The output shaft of a conveyor gear motor turns at 15 rpm in either direction with 327 N m, while a chain pulls up to 3,000 N from any side on the middle of its free end. Measured back from the machine's face, the customer's sprocket takes a 30 mm end from -52 to 8 mm with an 8 x 7 key and an M10 screw in the end; then come a 35 mm seal lip at 15 to 22 mm, a 6207 at 28 to 45 mm, a loose spacer up to 63 mm, a wheel with a 34 mm bore and a 10 x 8 key up to 116 mm, and a 6206 up to 132 mm. The wheel already lies in the closed-sided case when the shaft is pushed through it from the front, its teeth give 1.3 kN of thrust either way, and 6,000 shafts are needed a year.

Since the shaft enters from the front, its diameters only fall behind the 30 mm sprocket end: 35, then 34 and 30.

The wheel is a press fit, and its key must find the keyway before the press begins. The last 10 mm of the wheel seat are therefore turned to 33.9 mm. The key enters 8.5 mm ahead of the tight part.

A shoulder between 35 and 34 mm is only 0.5 mm high, and a chamfer on the wheel's bore would use that up. The 1.3 kN of thrust goes through the spacer and the bearings to circlips in two grooves.

The sprocket's keyway leaves a 26 mm round, which sees 16 x 327,000 / (π x 26³) = 95 MPa in torsion. At the front bearing the chain adds 3,000 x 58.5 mm, or 42 MPa of bending that reverses every turn. 42CrMo4 carries both with a good margin.

It is turned from bar, the keyways are milled, and the seats and seal track ground. A lead-in 3.3 mm long and 1.5 mm high keeps the 35 mm edge from cutting the seal lip.

CAD program (CadQuery, mm):

```python
"""Output shaft. Z runs back from the tip of the sprocket end, which lies 52 mm ahead of the machine's face."""

from math import radians, tan
import cadquery as cq

K5 = 0.01
N6 = 0.02
P9 = 0.03
OUTPUT_STEPS = [(30, 60), (35 + K5, 55), (34 + N6, 43), (33.9, 10), (30 + K5, 21)]  # keyed shaft 30 x 60; the 33.9 pilot lets the key enter the wheel first
END_THREAD = (10, 22)
KEYS = {8: 4, 10: 5}  # DIN 6885, by width: depth in the shaft
KEY_SEATS = {"end": (30, 8, 50, 30), 3: (34, 10, 50, 141.5)}  # shaft, width, length, middle
CLIPS = {30: (1.5, 28.6), 35: (1.5, 33)}  # DIN 471: thickness, groove
CLIP_SEATS = {"nose": (35, 78.5), "output": (30, 184)}  # size, place on its shaft
PITCHES = {10: 1.5}


def turned(outline):
    """A closed outline of (radius, z), revolved."""
    return cq.Workplane("XZ").polyline(outline).close().revolve(360, (0, 0, 0), (0, 1, 0))


def pilot(size, depth):
    """Diameter and depth of the hole under a thread."""
    return round(size - PITCHES[size] + 0.01, 1), depth + 1.6 * PITCHES[size]


# the stepped shaft, with a lead-in on each outer corner
r1, r2, r3, r4, r5 = [d / 2 for d, length in OUTPUT_STEPS]
z1, z2, z3, z4, z5 = [sum(length for d, length in OUTPUT_STEPS[:i]) for i in range(1, 6)]
lead = (r4 - r5) / 4
body = turned([
    (0, 0), (r1 - 1.5, 0), (r1, 1.5), (r1, z1),
    # the seal track has a long, shallow lead-in for the lip
    (r2 - 1.5, z1), (r2, z1 + 2.2 * 1.5), (r2, z2 - 2.2 * (r2 - r3)), (r3, z2),
    (r3, z3 - (r3 - r4)), (r4, z3),
    (r4, z4 - lead), (r4 - lead, z4),
    (r5, z4), (r5, z5 - 1.5), (r5 - 1.5, z5), (0, z5),
])

for d, width, length, middle in KEY_SEATS.values():
    body = body.cut(
        cq.Workplane("YZ", origin=(d / 2 - KEYS[width], 0, middle))
        .slot2D(length - P9, width - P9, 90)
        .extrude(KEYS[width] + 0.1)
    )

for size, z in CLIP_SEATS.values():
    thickness, groove = CLIPS[size]
    body = body.cut(
        cq.Workplane("XY", origin=(0, 0, z))
        .circle(size).circle(groove / 2)
        .extrude(thickness + 0.1)
    )

# tapped centre hole, after DIN 332
size, depth = END_THREAD
drill, drill_depth = pilot(size, depth)
tip = drill_depth + (drill / 2 - 0.2) * tan(radians(20))
body = body.cut(turned([
    (0, 0), (7.5, 0), (size / 2, 7.5 - size / 2), (size / 2, depth),
    (drill / 2, depth), (drill / 2, drill_depth), (0.2, tip), (0, tip),
]))

result = body
```
